The visible top of a coffee machine's hinged head, round a lock lever that turns on it. Datum: lever axis, z 0 at the head shell's top edge; mm.

- Shell: rebate 2 deep, 136.6 wide, half-round in front about the lever axis, 236.6 long, rear corners 28.3.
- Two posts, 9.8 thick, join the lever to a lock ring below. They stand 24 from the axis and sweep 60°, from −15° and from 165°.
- The ring's top, at z 1.7, is a rib from each post out to radius 33. It may lift 0.5 at most.
- Frame posts end at z 2 for 2.9 screws, 41.8 from the axis at 115° and 248°.
- The lever's flat underside is at z 5, out to radius 29.8. Its skirt, radius 46.5, starts at z 8.7; its fin sweeps above a cone from radius 65.4 at z 0 to 47.3 at z 8.7.
- Carry a switch board, top face at z −4, screws at x ±12; a 6.3 plunger and light pass through the middle.
- No visible screws; 200,000 a year.

The lever hides everything inside its 46.5 mm radius, so that is where I put screws, slots and gate. A round well 90 mm across sinks into the cap, with a floor 2.5 mm thick. The floor lies on the frame's posts at z 2 and is screwed down there. Its underside also stops the lock ring after 0.3 mm of lift, so the ring needs no retainer of its own.

Two curved slots 11.4 mm wide let the lever's posts sweep 60° with about 0.8 mm to spare. A 14 mm hole in the middle passes plunger and light, and two bosses under the floor carry the switch board.

Outside the well the cap slopes at about 27°, just under the fin's sweep, to a 2 mm brim that drops into the shell's rebate with 0.2 mm of play. Behind the well the top first runs flat, at z 8.3, until 146.5 mm from the axis. It is moulded in ABS, which gives a glossy face. The gate's stub stays in the well, under the lever.

The model, in CadQuery:

```python
"""Head cap. Heights count from the table: the brief's z 0 is at 297 here. The front faces -y."""

from math import cos, radians, sin, tan
import cadquery as cq


def pair(pitch):
    return [(s * pitch / 2, 0) for s in (-1, 1)]


DRAFT = 0.6  # degrees; the well and the bosses taper by this
WALL = 2.5
THIN = 2
BOSS = 7
PILOT = 2.3
CLEAR = 3.3
HEAD_TOP = 297
CAP_TOP = 305.3
HEAD_R, REAR_X, REAR_Y = 70, 40, 140  # centre of the rear corners
BRIM_R = HEAD_R - 1.9
CAP_R = 63
LEVER_R = 46.5
LOCK_TURN = 60
CLAW_ANGLE = -15
PRONG_R, WELL_D, WELL_Z = 24, 90, 301.5  # lever posts and the cap's well
CAP_SCREWS = [(41.8 * cos(radians(a)), 41.8 * sin(radians(a))) for a in (115, 248)]
CAP_SPRUE, CAP_SPRUE_D = (0, 36), 4.5  # its stub stays in the well under the lever
HEAD_BOARD_Z = 293
HEAD_BOARD_SCREWS = pair(24)
LIGHT_D = 14


def post(d, z0, z1, centre=(0, 0), draft=DRAFT):
    """A round post from z0, drawn up or down to z1 and narrowing on the way."""
    height = abs(z1 - z0)
    cone = cq.Solid.makeCone(
        d / 2,
        d / 2 - height * tan(radians(draft)),
        height,
        cq.Vector(*centre, z0),
        cq.Vector(0, 0, 1 if z1 > z0 else -1),
    )
    return cq.Workplane(obj=cone)


def rod(d, z0, z1, centres=((0, 0),)):
    return cq.Workplane("XY", origin=(0, 0, z0)).pushPoints(centres).circle(d / 2).extrude(z1 - z0)


def head_plan(r, z):
    back = REAR_Y - REAR_X + r
    return (
        cq.Workplane("XY", origin=(0, 0, z))
        .moveTo(-r, 0)
        .threePointArc((0, -r), (r, 0))
        .lineTo(r, REAR_Y)
        .tangentArcPoint((REAR_X, back), relative=False)
        .lineTo(-REAR_X, back)
        .tangentArcPoint((-r, REAR_Y), relative=False)
        .close()
    )


def arc_slots(r0, r1, width, z0, height):
    """The room swept by the lever's two posts over the lock's turn."""
    plane = cq.Workplane("XY", origin=(0, 0, z0))
    axis = (0, 0, 0), (0, 0, 1)
    bar = plane.box(4 * r1, width, height, centered=(True, True, False))
    turn = radians(LOCK_TURN)
    wedge = (
        plane.polyline([(0, 0), (2 * r1, 0), (2 * r1 * cos(turn), 2 * r1 * sin(turn))])
        .close()
        .extrude(height)
    )
    room = bar.rotate(*axis, CLAW_ANGLE).union(bar.rotate(*axis, CLAW_ANGLE + LOCK_TURN))
    for angle in (0, 180):
        room = room.union(wedge.rotate(*axis, CLAW_ANGLE + angle))
    ring = plane.circle(r1).circle(r0).extrude(height)
    return ring.intersect(room)


def cap_form(inset=0):
    bottom = head_plan(CAP_R - inset / 4, HEAD_TOP - inset).val()
    top = head_plan(LEVER_R - inset / 4, CAP_TOP - inset).val()
    return cq.Workplane(obj=cq.Solid.makeLoft([bottom, top], True))


floor = WELL_Z - WALL
cap = (
    head_plan(BRIM_R, HEAD_TOP - THIN)
    .extrude(THIN)
    .union(cap_form())
    .cut(cap_form(THIN))
    .union(post(WELL_D + 2 * THIN, CAP_TOP - 1.2, floor))  # well under the lever
    .cut(post(WELL_D, CAP_TOP, WELL_Z))
    .cut(arc_slots(PRONG_R - 5.7, PRONG_R + 5.7, 11.4, floor, WALL))
    .cut(rod(LIGHT_D, floor, WELL_Z))
    .union(post(CAP_SPRUE_D, WELL_Z, CAP_TOP, CAP_SPRUE, draft=2))
    .cut(rod(CLEAR, floor, WELL_Z, CAP_SCREWS))
)
for centre in HEAD_BOARD_SCREWS:
    cap = cap.union(post(BOSS, floor, HEAD_BOARD_Z, centre))
cap = cap.cut(rod(PILOT, HEAD_BOARD_Z, WELL_Z, HEAD_BOARD_SCREWS))

result = cap
```
